A drone's flight control board lies in an open frame in the nose. Its chips need a cover against damp and radio noise, and the radio unit needs a place above them.

- Datum: the board's upper face, midway between four M3 screws at (±40, ±28), which fasten the board to the frame.
- The chips lie within ±48 across and ±44 fore and aft, and stand up to 5 mm high.
- A strip at least 12 mm wide must stay free round the board's edge for sockets. The board reaches ±66 across and about ±61 fore and aft.
- A foam gasket, 1.5 mm thick when free, goes under the rim and should be squeezed to 1 mm.
- The radio unit weighs 80 g, gives off up to 8 W, and has M3 threads in its underside at (±24, 0).
- Jolts of 3.5 g.
- 20,000 a year.

The cover must shield, seal, carry a load and spread 8 W of heat. Die-cast aluminium suits all four, where a plastic lid would need a metal coating and would hold the heat.

It is a shallow box of 104 × 96 mm, which leaves at least 13 mm of board free all round. Its top is 9 mm above the board and 2 mm thick, so there are 7 mm of height for 5 mm chips. The side walls are 1.8 mm thick at the rim.

Four posts stand on the board at its own screws, so longer screws hold lid and board together and no further holes are needed. The posts reach 1 mm below the rim. They, and not the gasket, stop the screws, and the foam is left at 1 mm.

The lid shields only if its whole rim meets the board's earth. Plain foam would let radio waves through the 1 mm slit under the rim, and the metal could meet the earth only at the posts, 56 and 80 mm apart, while half a wave of the radio's 2.4 and 5.8 GHz is 62 and 26 mm long. The gasket's designer is therefore asked for electrically conductive silicone foam, also 1.5 mm thick, stuck to the board with conductive adhesive. The board's designer is asked for a bare, plated earth track 3 mm wide beneath it, joined to the board's earth layer by vias at most 2.5 mm apart, a tenth of the shorter wave, which is only 25 mm long within the board's glass-epoxy. The sockets' lines pass under this track in inner layers. Centred under the 1.8 mm rim, it reaches 0.6 mm beyond the lid, so at least 12.4 mm of board stay free for the sockets. Until gasket and board are made so, the lid does not shield.

Two more holes take the radio's screws from inside. All walls and holes are drafted for the die. Tumbling cleans the edges, and the metal stays bare.

The part in CadQuery (millimetres):

```python
"""Avionics lid. Shuts the flight board's chips in on a conductive gasket, and carries the link unit, which is the radio; the board's screws hold it.
z = 0 is the board's upper face, and the brief's datum lies at y = 284."""

import math
import cadquery as cq

SEAL_GAP = 1
BOARD_SCREWS = {"rear": [(22, -296), (51, -346)], "front": [(40, 256), (40, 312)]}
SHIELD_H = 9
AVIONICS = (52, 236, 332)
LINK_UNIT = (32, 262, 306)
SIDES = (1, -1)


def pairs(spots):
    return [(s * x, y) for x, y in spots for s in SIDES]


LINK_SCREWS = pairs([(LINK_UNIT[0] - 8, sum(LINK_UNIT[1:]) / 2)])


def avionics_plan(inset):
    x, y0, y1 = AVIONICS
    return cq.Sketch().rect(2 * (x - inset), y1 - y0 - 2 * inset).vertices().fillet(6 - inset)


seat = cq.Workplane("XY", origin=(0, sum(AVIONICS[1:]) / 2, SEAL_GAP))
cavity = seat.placeSketch(avionics_plan(1.8)).extrude(SHIELD_H - 2 - SEAL_GAP, taper=4)
posts = (
    cq.Workplane("XY")
    .pushPoints(pairs(BOARD_SCREWS["front"]))
    .circle(6.8 / 2)
    .extrude(SHIELD_H - 1, taper=-3)
)
# 3.3 across at the lid's upper face, wider below
bores = (
    cq.Workplane("XY")
    .pushPoints(pairs(BOARD_SCREWS["front"]) + LINK_SCREWS)
    .circle(3.3 / 2 + SHIELD_H * math.tan(math.radians(3)))
    .extrude(SHIELD_H, taper=3)
)

lid = (
    seat.placeSketch(avionics_plan(0))
    .extrude(SHIELD_H - SEAL_GAP, taper=2)
    .cut(cavity)
    .union(posts)
    .cut(bores)
)

result = lid
```
